A spinning bristle roller under a cleaning robot needs a guard that holds it in, keeps cords out and comes off by hand for cleaning. Positions are from the roller's axis, 18.5 mm above the floor, and the robot's centre plane: bristles sweep a radius of 19 from 77 right to 71.5 left; a 12 mm square bearing cap, 80.4 to 89.4 right, must be carried from below; discs 22 across close the roller's ends, out to 80.1 right and 73 left, where the gearbox's 20 mm bearing boss follows, up to its plate at 77 left; the brush housing's lower edge is 6.5 below the axis, 20.3 either side inside; and its four catch lugs, at 54 left and right, have outer faces 23.3 ahead and behind and tops 3 above the axis. The belly is 6.5 below the axis, with an opening 94 to each side, 30 ahead and 28 behind. A rubber strip, 4 wide and 1.5 thick, hangs from the guard to the floor behind the roller; sills up to 15 mm strike from ahead; 100,000 a year.

Since sills come from ahead, the front is a ramp. It begins 5.6 mm below the axis, 0.9 above the belly, and falls at 37 degrees to the underside, so a sill lifts the brush and finds no edge. The underside lies 1.5 mm above the floor, which is the rubber strip's thickness.

Six windows, 24.4 mm wide, let the bristles through. At the top of the 2 mm floor the bristles span 23.3 mm, so about 0.5 is left on each side. The sloping walls above come nearest, to 0.24 mm, and a bristle that touches them just bends. Five bars between the windows hold cords back. A single bar would leave windows some 73 mm long, which a 3 mm lead lying across them enters with a bend of 35 mm radius; openings of 23 to 24 mm ask for a bend of 10. A loose end or a very limp lead can still slip in; the controller then cuts the roller's motor at 2 A, and the guard comes off to free it. The bars are 1.6 mm wide and run midway between the roller's tufts, which leave 1.7 between their tips. The roller's rubber flaps, though, reach a radius of 18.2, and the bars' tops lie at 15, so the flaps' designer is asked for two notches in the outer edge of each, 4 wide and 4.2 deep, 12.6 either side of its middle. A rib at the right end rises to 0.1 mm below the bearing cap.

Four hooks, 8 mm wide, snap over the lugs with 0.6 mm of overlap. Over some 10 mm of length that strains them by about 1.4 %, which PC-ABS bears repeatedly, and barbs sloped both ways let the guard pull off. It is injection moulded, and small windows under the barbs let straight steel form them without slides. Solid, the long sloping walls would be up to 4.5 mm thick in front and 4.9 behind, over twice the floor, and would sink, warp and cool slowly. So they are hollowed from below to 2.5 mm, between 1.2 mm ribs, 12 apart, that run fore and aft and keep the outer slopes for a sill to ride on. Some 13 mm round each hook stays solid to carry it, and may sink slightly. The strip needs the whole of its 4 mm seat, so the hollow behind begins 0.1 mm behind the strip; some 3.6 mm of plastic stays above the seat, where glue fills a slight sink.

CAD program (build123d, mm):

```python
"""Brush guard, as it stands in the robot: z is the height above the floor, +x is left and +y is behind. The roller's axis lies at y = -15, z = 18.5."""

from math import radians, tan
from build123d import *

SIDES = (1, -1)  # left, right
DRAFT, RIB_DRAFT = 1, 0.6
WALL, SHELL_WALL = 2, 2.5
FLOOR_Z = 12
ROLLER_Y, ROLLER_Z, ROLLER_X = -15, 18.5, (-77, 71.5)
ROLLER_MID = sum(ROLLER_X) / 2
HOOD_R, HOOD_X, HOOD_FOOT = 20.3, (-80.2, 77), 12
CAP_X, CAP_SIZE = (-89.4, -80.4), 12
LATCH_X, LATCH_Z, GUARD_Z, MOUTH = 54, 21.5, 1.5, 12.3
GUARD_NOSE = (28.9, FLOOR_Z + 0.9)  # where the front ramp begins: ahead of the roller, and height
BARS, BAR_WIDTH = (-50.7, -25.5, 0, 25.5, 50.7), 1.6  # from the roller's middle, each midway between two tufts
RIB_PITCH, RIB_WALL = 12, 1.2  # under the hollowed slopes


def rect(x0, x1, y0, y1, r=0):
    with BuildSketch() as sketch:
        with Locations(((x0 + x1) / 2, (y0 + y1) / 2)):
            RectangleRounded(abs(x1 - x0), abs(y1 - y0), r) if r else Rectangle(abs(x1 - x0), abs(y1 - y0))
    return sketch.sketch


def centred(width, depth, r=0):
    return rect(-width / 2, width / 2, -depth / 2, depth / 2, r)


def outline(*corners):
    """A polygon; a third number rounds that corner."""
    with BuildSketch() as sketch:
        Polygon(*[c[:2] for c in corners], align=None)
        for x, y, r in (c for c in corners if len(c) > 2):
            fillet(sketch.vertices().sort_by_distance((x, y, 0))[0], r)
    return sketch.sketch


def face_up(sketch):
    face = sketch.faces()[0]
    return face if face.normal_at().Z > 0 else -face


def straight(sketch, z0, z1):
    return Solid.extrude(face_up(sketch), (0, 0, z1 - z0)).translate((0, 0, z0))


def drafted(sketch, wide, narrow, draft=DRAFT):
    """The sketch at the height wide, leaning in toward the height narrow."""
    solid = Solid.extrude_taper(face_up(sketch), (0, 0, abs(narrow - wide)), draft)
    return (solid if narrow > wide else solid.mirror(Plane.XY)).translate((0, 0, wide))


def parted(sketch, z0, level, z1):
    """Widest at the parting level."""
    return drafted(sketch, level, z0) + drafted(sketch, level, z1)


def across(sketch, x0=-200, x1=200):
    """A sketch in (y, z), extruded along x."""
    return Plane.YZ * straight(sketch, x0, x1)


def rod(x, y, d, z0, z1):
    return Solid.make_cylinder(d / 2, abs(z1 - z0), Plane((x, y, min(z0, z1))))


def cross_rod(y, z, d, x0, x1):
    return Plane.YZ * rod(y, z, d, x0, x1)


def cut(*solids):
    add(list(solids), mode=Mode.SUBTRACT)


def snap_hook(root, catch, width, barb=0.8):
    """A hook on x = 0 to 1.2, its barb toward +x; both flanks of the barb lead."""
    crest, tip = catch - 0.3 + barb, catch + 2.2 + barb
    side = outline((-0.3, root), (1.2, root), (1.2, catch - 0.3), (1.2 + barb, crest), (1.2 + barb, crest + 0.5), (0.8, tip), (0, tip))
    return Plane.XZ * straight(side, -width, width) & drafted(centred(10, width), root, catch + 4)


def hook_window(catch, beyond=0):
    """Under a hook's barb, for the steel that forms it."""
    return drafted(rect(1.2 - (catch - 0.3) * tan(radians(RIB_DRAFT)), 2.9, -4.4, 4.4), 0, catch - 0.3 + beyond, RIB_DRAFT)


HOOD_OUT = HOOD_R + WALL
HOOK_Y = HOOD_OUT + 1.2
GUARD_X = (CAP_X[0] - 2.5, HOOD_X[1] - 0.2)
LATCH_PLACES = [Pos(a * LATCH_X, ROLLER_Y + s * (HOOK_Y + 1.2)) * Rot(0, 0, -s * 90) for a in SIDES for s in SIDES]


def guard_ramp():
    """In (y, z) from under the roller. It begins above the belly, so that a sill meets no edge."""
    return (-GUARD_NOSE[0], GUARD_NOSE[1]), (-14, GUARD_Z)


top, rim, (nose, nose_z) = HOOD_FOOT, HOOK_Y + 2.4, GUARD_NOSE
outer = Pos(ROLLER_Y, 0) * outline((-rim, top), (0.8 - nose, nose_z + 0.9), (-nose, nose_z + 0.9), *guard_ramp(), (16.5, GUARD_Z), (rim, top - 1.4), (rim, top))
inner = Pos(ROLLER_Y, 0) * outline((-HOOD_R, top), (-MOUTH, GUARD_Z + WALL), (MOUTH, GUARD_Z + WALL), (HOOD_R, top))
# The inner slopes moved out by SHELL_WALL: what the hollows leave
run, rise = HOOD_R - MOUTH, top - GUARD_Z - WALL
out = SHELL_WALL * (run**2 + rise**2) ** 0.5 / rise
foot = HOOD_R + out - top * run / rise
walls = Pos(ROLLER_Y, 0) * outline((-HOOD_R - out, top), (-foot, 0), (foot, 0), (HOOD_R + out, top))
half = (RIB_PITCH - RIB_WALL) / 2
hollows = [(max(x - half, GUARD_X[0] + WALL), min(x + half, GUARD_X[1] - WALL)) for x in range(-90, 79, RIB_PITCH) if abs(x) != LATCH_X]  # solid at the hooks
edges = [ROLLER_X[0], *[ROLLER_MID + x + s * BAR_WIDTH / 2 for x in BARS for s in (-1, 1)], ROLLER_X[1] + 1]  # of the windows
with BuildPart() as guard:
    add(across(outer) & parted(rect(*GUARD_X, -60, 30), 0, top, ROLLER_Z))
    cut(*[across(inner) & drafted(rect(x0, x1, -60, 30), top, 0) for x0, x1 in ((HOOD_X[0] - 0.2, GUARD_X[1] - WALL), (GUARD_X[0] + WALL, HOOD_X[0] - 2.2))])
    add(drafted(rect(GUARD_X[0] + 1, HOOD_X[0] - 1, ROLLER_Y - 1, ROLLER_Y + 1), GUARD_Z + 1, ROLLER_Z - CAP_SIZE / 2 - 0.1) - straight(rect(-100, CAP_X[0], -30, 0), top, 20))  # carries the bearing cap
    cut(*[straight(rect(x0, x1, ROLLER_Y - MOUTH + 0.1, ROLLER_Y + MOUTH - 0.1, 1), 0, GUARD_Z + WALL) for x0, x1 in zip(edges[::2], edges[1::2])])
    # Hollows under both slopes; the rear ones begin just behind the rubber strip
    cut(*[drafted(rect(x0, x1, y0, y1), GUARD_Z - 1, top - SHELL_WALL, RIB_DRAFT) - across(walls) for x0, x1 in hollows for y0, y1 in ((-60, ROLLER_Y - MOUTH), (ROLLER_Y + MOUTH + 4.1, 30))])
    cut(cross_rod(ROLLER_Y, ROLLER_Z, 23, ROLLER_X[1], HOOD_X[1]))
    add([place * snap_hook(top - 0.5, LATCH_Z, 8) for place in LATCH_PLACES])
    cut(*[place * hook_window(LATCH_Z) for place in LATCH_PLACES])

result = guard.part
```
